Please design the end cap of the loader's vacuum tank, which holds a reserve at -80 kPa. Both ends use the same cap, so we need 400 a year. Distances run outward from the barrel's end face, on its axis.

- Barrel: bore 28 mm with a 0.5 mm chamfer, outside 32 mm. The seal is an O-ring 25 x 1.5.
- Foot: a 1.5 mm plate lying against the cap 8 mm out. It is centred by a 14.2 mm hole and has two M3 clearance holes, 11.5 mm to each side. The screw heads are 3 mm high, and the screws reach 4.5 mm into the cap.
- Tube fitting: M5, shank 4 mm long, on the axis. Its arm is turned to suit the tube and must pass over the screw heads.

The caps are fitted by hand. Nothing but the feet and the vacuum holds the tank together.

Everything but two screw holes is round about one axis, so the cap is turned from 6061 bar and hard anodised.

A 27.9 mm spigot, 7 mm long, guides it in the barrel. The groove is 25.6 mm across, which leaves (28 - 25.6)/2 = 1.2 mm for a 1.5 mm ring: 20 % squeeze. It is 2 mm wide, so the squeezed ring has room to spread. The vacuum presses the 32 mm flange onto the barrel with 0.08 x 616 = 49 N, and no tie rods are needed.

The flange is 8 mm thick. Its M3 holes are 7 mm deep and blind, so they cannot leak.

A 14 mm boss centres the foot. It is 5 mm high and ends 0.5 mm above the screw heads (1.5 + 3 mm), so the fitting's arm can turn over them. The M5 thread is 7 mm deep for the 4 mm shank, and a 4.2 mm passage runs on into the tank.

The model, in OpenSCAD:

```openscad
// Tank cap. z = 0 seats on the shell; the spigot carries an O-ring, the boss an M5 port and the foot.

$fn = 96;
eps = 0.01;

SIDES = [1, -1];
M3 = 3;
M5 = 5;
SHALLOW = 7;
LEAD_IN = 0.5;
SPIGOT_PLAY = 0.1;
TANK_D = 32;
TANK_BORE = 28;
TANK_CAP = 8;
TANK_BOSS = 13;
TANK_BOSS_D = 14;
TANK_SPIGOT = 7;
TANK_GROOVE_D = 25.6;  // for a 25 x 1.5 O-ring
TANK_GROOVE_W = 2;
TANK_CAP_SCREWS = [for (s = SIDES) [s * 11.5, 0]];
GALLERY_D = 4.2;

spigot = TANK_BORE / 2 - SPIGOT_PLAY / 2;
root = TANK_GROOVE_D / 2;
near = (TANK_GROOVE_W - TANK_SPIGOT) / 2;
far = (-TANK_GROOVE_W - TANK_SPIGOT) / 2;

// Blind hole going down from an open face at z
module drill(points, z, d, depth) {
    for (p = points)
        translate([p[0], p[1], z - depth])
            cylinder(d = d, h = depth + eps);
}

module body() {
    rotate_extrude()
        polygon([
            [0, -TANK_SPIGOT],
            [spigot - LEAD_IN, -TANK_SPIGOT],
            [spigot, -TANK_SPIGOT + LEAD_IN],
            [spigot, far],
            [root, far],
            [root, near],
            [spigot, near],
            [spigot, 0],
            [TANK_D / 2, 0],
            [TANK_D / 2, TANK_CAP],
            [TANK_BOSS_D / 2, TANK_CAP],
            [TANK_BOSS_D / 2, TANK_BOSS - LEAD_IN],
            [TANK_BOSS_D / 2 - LEAD_IN, TANK_BOSS],
            [0, TANK_BOSS]
        ]);
}

difference() {
    body();
    translate([0, 0, -TANK_SPIGOT - eps])
        cylinder(d = GALLERY_D, h = TANK_SPIGOT + TANK_BOSS + 2 * eps);
    drill([[0, 0]], TANK_BOSS, M5, SHALLOW);
    drill(TANK_CAP_SCREWS, TANK_CAP, M3, SHALLOW);
}
```
